- Turns air pressure into thrust in a 63 mm double-acting cylinder; 5,000 a year.
- Datum: centre of the rear face, z toward the rod.
- Room: the rubber stops at the two ends are 21.6 mm apart, and the stroke is 10 mm. They touch both faces at 36 mm mean diameter.
- Rod: 15.97 mm, with a flat end and an M8 thread. A low-head screw M8 x 16, head 13 x 5 mm, comes from the rear and may not stand out. It is preloaded to 10 kN.
- An O-ring 9 x 1.5 seals the rod joint.
- Rim carries: a split bearing band, 62.95 mm outside, 1.5 mm thick, 4.6 mm wide; a split magnet ring 59.8 x 47 x 2; a lip seal for a 55 mm root, 3.6 mm wide.
- The band should sit as far from the rod's end as it can.
- Loads: 4.7 kN at 15 bar, about 7 kN of impact.

Stops and stroke leave 21.6 - 10 = 11.6 mm of thickness. Band, magnet and seal side by side would not leave useful lands, so the magnet goes under the band. Along the rim this gives lands of 1 mm, a band groove of 4.7 mm and a seal groove of 3.9 mm: 11.6 mm in all. The magnet's groove is only 2.1 mm wide, so over half of the band's width still rests on metal. The band lies at the rear, farthest from the rod.

The part is round throughout, so it is turned from 6061-T6 bar, with rim, grooves and pilot in one chucking. The rim is 62.5 mm, 0.25 mm clear of the bore all round.

In the middle, a 2 mm pilot centres the rod. A seat 1.2 mm deep below it squeezes the O-ring by 20%. The screw's head sinks 5.2 mm, which leaves 3.2 mm of metal under the O-ring. The screw hole is 8.4 mm, close enough to give the ring a floor.

CAD program (CadQuery, mm):

```python
"""Piston. The rear face lies on z = 0."""

import cadquery as cq

BORE = 63
STROKE = 10
BARREL_L = 31
EDGE = 0.3  # broken edges
SPIGOT_L = 3.5
BUFFER_PROUD = 1.2
PISTON_D, PISTON_LAND = 62.5, 1
PISTON_T = BARREL_L - 2 * (SPIGOT_L + BUFFER_PROUD) - STROKE
BAND_D, BAND_T, BAND_W = BORE - 0.05, 1.5, 4.6  # split, so its wall alone (held to 0.015) sets the play
BAND_GROOVE_D, BAND_GROOVE_W = BAND_D - 2 * BAND_T, BAND_W + 0.1
BAND_MIDDLE = PISTON_LAND + BAND_GROOVE_W / 2
MAGNET_GROOVE_D, MAGNET_GROOVE_W = 47, 2.1  # narrow and deep, so that over half of the band's width lies on metal
SEAL_AT = 2 * PISTON_LAND + BAND_GROOVE_W
SEAL_GROOVE_D, SEAL_GROOVE_W = 55, PISTON_T - SEAL_AT - PISTON_LAND
PISTON_SCREW_SEAT_D, PISTON_SCREW_SEAT = 14, 5.2
PISTON_HOLE_D, PISTON_HOLE_EDGE = 8.4, 0.4  # close on the screw, so that the O-ring has a floor
ROD_RING_SEAT_D = 12.2
ROD_RING_SEAT = 1.2
PILOT = 2  # depth to which the rod enters the piston
ROD_D = 16

piston = cq.Workplane("XY").circle(PISTON_D / 2).extrude(PISTON_T)

# Grooves for the seal, the wear band and, under the band, the magnet
for root, start, width in ((SEAL_GROOVE_D, SEAL_AT, SEAL_GROOVE_W), (BAND_GROOVE_D, PISTON_LAND, BAND_GROOVE_W),
                           (MAGNET_GROOVE_D, BAND_MIDDLE - MAGNET_GROOVE_W / 2, MAGNET_GROOVE_W)):
    groove = cq.Workplane("XY", origin=(0, 0, start)).circle(BORE / 2).circle(root / 2).extrude(width)
    piston = piston.cut(groove)

# The rod's pilot, the O-ring's seat under it, and the screw's seat
piston = (
    piston
    .faces(">Z").workplane(origin=(0, 0, PISTON_T))
    .cboreHole(PISTON_HOLE_D, ROD_D, PILOT)
    .faces(">Z").workplane(origin=(0, 0, PISTON_T))
    .hole(ROD_RING_SEAT_D, PILOT + ROD_RING_SEAT)
    .faces("<Z").workplane(origin=(0, 0, 0))
    .hole(PISTON_SCREW_SEAT_D, PISTON_SCREW_SEAT)
)

# Rims and mouths on both end faces, then the screw hole's lower edge
piston = piston.faces("<Z or >Z").edges().chamfer(EDGE)
piston = piston.edges(cq.selectors.RadiusNthSelector(0)).edges("<Z").chamfer(PISTON_HOLE_EDGE)

result = piston
```
